Design the core of a pool robot's brush roller. It joins two toothed end wheels and carries two finned rubber sheets, each 143 mm long, end to end between the wheels.

Each wheel enters with a spigot 48 mm across and 22 mm long. The spigot has three slots with radial flanks, 12° to each side, at 70°, 180° and -70° round the axis, so that the wheels' teeth always line up. The sheets have a free bore of 53.8 mm and stretch by a millimetre or so. Inside they have three ribs, 2.9 mm wide and 0.8 high, at the same angles.

The core passes up to 6 N m from one wheel to the other. Out of the water the robot may rest 150 N on it, with its bearings 364 mm apart. Chlorinated water inside and out. 40,000 a year.

Everything that the wheels and sheets need runs the full length, so the section can be constant. That suits an extruded ABS profile, sawn to 286 mm.

The tube is 55 mm outside and 48 inside. The sheets stretch by 1.2 mm in diameter to go on, and grip it. At each of the three angles the wall folds inward: a groove outside, 3 mm wide and 1.5 deep, takes a sheet's rib, and the key that it makes inside, 1.5 mm high, takes a wheel's slot. The wall stays 3.5 mm thick under the groove, which helps the profile cool evenly. The angles are uneven, so a wheel goes in one way only.

Strength is ample. 6 N m gives a shear of about 0.4 MPa, and 150 N at mid-span a bending stress of 2 MPa. The wall is set by the two fits and the keys.

CAD program (FreeCAD, mm):

```python
"""Roller tube."""

import math
import FreeCAD as App
import Part
from FreeCAD import Vector

brush_l = 143
tube_r, tube_wall, key_w, key_h, key_flank = 27.5, 3.5, 3, 1.5, 12  # the inner keys' flanks are radial, so many degrees to each side
key_angles = (70, 180, -70)  # uneven: a wheel goes in one way only, with its teeth in line with the other wheel's


def slope(degrees):
    return math.tan(math.radians(degrees))


def cylinder(r):
    """A cylinder over the tube's length, its seam at the key at 180 degrees."""
    return Part.makeCylinder(r, 2 * brush_l, Vector(0, 0, -brush_l)).rotated(Vector(0, 0, 0), Vector(0, 0, 1), 180)


def key(r0, r1, tip):
    """An inner key of the roller tube."""
    half = [(r0, r0 * slope(key_flank)), (r1, r1 * slope(key_flank))]
    points = [Vector(x, -y, -brush_l) for x, y in half] + [Vector(x, y, -brush_l) for x, y in half[::-1]]
    solid = Part.Face(Part.makePolygon(points + points[:1])).extrude(Vector(0, 0, 2 * brush_l))
    tips = [e for e in solid.Edges if abs(e.CenterOfMass.z) < 0.01 and abs(e.CenterOfMass.x - r0) < 0.01]
    return solid.makeFillet(tip, tips)


def at_keys(shape):
    return [shape.rotated(Vector(0, 0, 0), Vector(0, 0, 1), angle) for angle in key_angles]


# each fold keys the wheels inside and the brushes outside
bore = cylinder(tube_r - tube_wall).cut(at_keys(key(tube_r - tube_wall - key_h, tube_r - tube_wall + 0.5, tip=0.5)))
slot = Part.makeBox(2 * key_h, key_w, 2 * brush_l, Vector(tube_r - key_h, -key_w / 2, -brush_l))
tube = cylinder(tube_r).cut([bore] + at_keys(slot))

result = tube
Part.show(result)
```
